This is the middle section of an RC servo's housing, and it must carry away the motor's heat: 3 W lasting, 28 W for a second. Measured from its lower end and the centre of the footprint, it is 20.7 mm high between two covers of 40.5 x 21 mm with 1.5 mm corners. A 17 mm motor hangs at x = -10 from a gear deck, which fills the top 2 mm and measures 37.86 x 18.36 mm with its corners cut by 5.4 mm. A 1 mm circuit board lies at z = 0.6 to 1.6 beside the motor, under a potentiometer at x = 10 whose ears span 18 mm. M2 screws pass right through at (±18, ±8.25), and two more end 4 mm up at (3, ±8.25). The lead's rubber grommet needs an opening 5 mm wide and 4 mm high at the +x end. An O-ring of 0.7 mm cord seals each cover: it presses on this part's end face in a band 0.85 mm wide round the room, inside the screws. We make 20,000 a year.

Heat decides the material, and nearly everything inside runs straight up and down, so I extrude the section in 6063-T6 and saw it a little over length. Both ends are then milled flat to 20.7 mm, since saw marks across the O-rings' seats could leak. A die-cast alloy would conduct less well.

The motor pocket is extruded 0.2 mm small all round and bored to 17.2 mm, which leaves 0.1 mm a side for heat paste. A 1.1 mm web divides it from the electronics room. Two ports along the long sides and two small beads are part of the section. Milling a 2 mm rebate at the top and 1.6 mm at the bottom turns their ends into ledges for deck and board.

The ports also take the M2 threads, 5.2 mm deep. The corner passages are 2.6 mm, which leaves 0.95 mm to the outside. The grommet's notch is milled from the lower end. Black anodising finishes it.

The model, in CadQuery:

```python
"""Middle case."""

import math

import cadquery as cq

MOTOR_X = -10
CASE_L = 40.5
CASE_W = 21
CORNER_R = 1.5
MIDDLE_H = 20.7
SEAM_BREAK = 0.15
WALL = 1.3
ROOM_L, ROOM_W = CASE_L - 2 * WALL, CASE_W - 2 * WALL
ROOM_CHAMFER, ROOM_CORNER_R = 5.4, 2  # the sealed room passes inside the screws
SCREW_X, SCREW_Y, SHORT_SCREW_X = 18, 8.25, 3
CORNERS = [(i * SCREW_X, j * SCREW_Y) for i in (-1, 1) for j in (-1, 1)]
SIDES = [(SHORT_SCREW_X, j * SCREW_Y) for j in (-1, 1)]
SCREW_D = 2
SCREW_HOLE = 2.2
SIDE_BOSS_R = SCREW_HOLE / 2 + WALL
MOTOR_WEB, WEB_END_X, PORT_R, BEAD_R, BEAD_Y, DIE_R = 1.2, -4.4, 2.8, 0.8, 5.6, 0.4
PORT_THREAD_L, PORT_DRILL_D, PORT_DRILL_L, PASSAGE_D = 5.2, 1.6, 6.2, 2.6
DECK_REBATE = 2
LIP_H = 0.6
BOARD_T = 1
BOARD_REBATE = LIP_H + BOARD_T
NOTCH_W = 5
NOTCH_H = 4
MOTOR_D = 17
MOTOR_PLAY = 0.2  # in its pocket, filled with heat paste; the deck alone locates it
BASE = (True, True, False)


def room(height):
    """The sealed room, with its corners cut off inside the four long screws."""
    return (
        cq.Workplane("XY")
        .box(ROOM_L, ROOM_W, height, centered=BASE)
        .edges("|Z")
        .chamfer(ROOM_CHAMFER)
        .edges("|Z")
        .fillet(ROOM_CORNER_R)
    )


def waisted_room(height, boss_r=SIDE_BOSS_R):
    """The same room at the cover, where it also passes inside the two short screws."""
    x, y = ROOM_L / 2, ROOM_W / 2
    half_waist = math.sqrt(boss_r**2 - (y - SCREW_Y) ** 2)
    left, right = SHORT_SCREW_X - half_waist, SHORT_SCREW_X + half_waist
    return (
        cq.Workplane("XY")
        .moveTo(x - ROOM_CHAMFER, y)
        .lineTo(right, y)
        .threePointArc((SHORT_SCREW_X, SCREW_Y - boss_r), (left, y))
        .lineTo(-x + ROOM_CHAMFER, y)
        .lineTo(-x, y - ROOM_CHAMFER)
        .lineTo(-x, -y + ROOM_CHAMFER)
        .lineTo(-x + ROOM_CHAMFER, -y)
        .lineTo(left, -y)
        .threePointArc((SHORT_SCREW_X, boss_r - SCREW_Y), (right, -y))
        .lineTo(x - ROOM_CHAMFER, -y)
        .lineTo(x, -y + ROOM_CHAMFER)
        .lineTo(x, y - ROOM_CHAMFER)
        .close()
        .extrude(height)
        .edges("|Z")
        .fillet(ROOM_CORNER_R)
    )


def pins(points, diameter, height):
    return cq.Workplane("XY").pushPoints(points).circle(diameter / 2).extrude(height)


def electronics_room():
    """A room for the electronics whose two ports and two beads carry deck and board."""
    bead_x = (ROOM_L + ROOM_W) / 2 - ROOM_CHAMFER - BEAD_Y
    beads = [(bead_x, -BEAD_Y), (bead_x, BEAD_Y)]
    motor_side = cq.Workplane("XY", origin=(WEB_END_X - CASE_L / 2, 0, 0)).box(
        CASE_L, CASE_W, MIDDLE_H, centered=BASE
    )
    return (
        waisted_room(MIDDLE_H, boss_r=PORT_R)
        .cut(pins([(MOTOR_X, 0)], MOTOR_D + 2 * MOTOR_WEB, MIDDLE_H))
        .cut(motor_side)
        .cut(pins(beads, 2 * BEAD_R, MIDDLE_H))
        .edges("|Z and <X")
        .fillet(DIE_R)
        .edges("|Z")
        .filter(
            lambda e: abs(e.Center().x - bead_x) < BEAD_R
            and abs(abs(e.Center().y) - BEAD_Y) < BEAD_R
        )
        .fillet(DIE_R)
    )


notch = cq.Workplane("XY", origin=(CASE_L / 2, 0, 0)).box(
    4 * WALL, NOTCH_W, NOTCH_H, centered=BASE
)

result = (
    cq.Workplane("XY")
    .box(CASE_L, CASE_W, MIDDLE_H, centered=BASE)
    .edges("|Z")
    .fillet(CORNER_R)
    .faces("|Z")
    .edges()
    .chamfer(SEAM_BREAK)
    .cut(electronics_room())
    .cut(pins([(MOTOR_X, 0)], MOTOR_D + MOTOR_PLAY, MIDDLE_H))
    .cut(waisted_room(BOARD_REBATE))
    .cut(room(DECK_REBATE).translate((0, 0, MIDDLE_H - DECK_REBATE)))
    .cut(notch)
    .cut(pins(CORNERS, PASSAGE_D, MIDDLE_H))
    .cut(pins(SIDES, SCREW_D, PORT_THREAD_L))
    .cut(pins(SIDES, PORT_DRILL_D, PORT_DRILL_L))
)
```
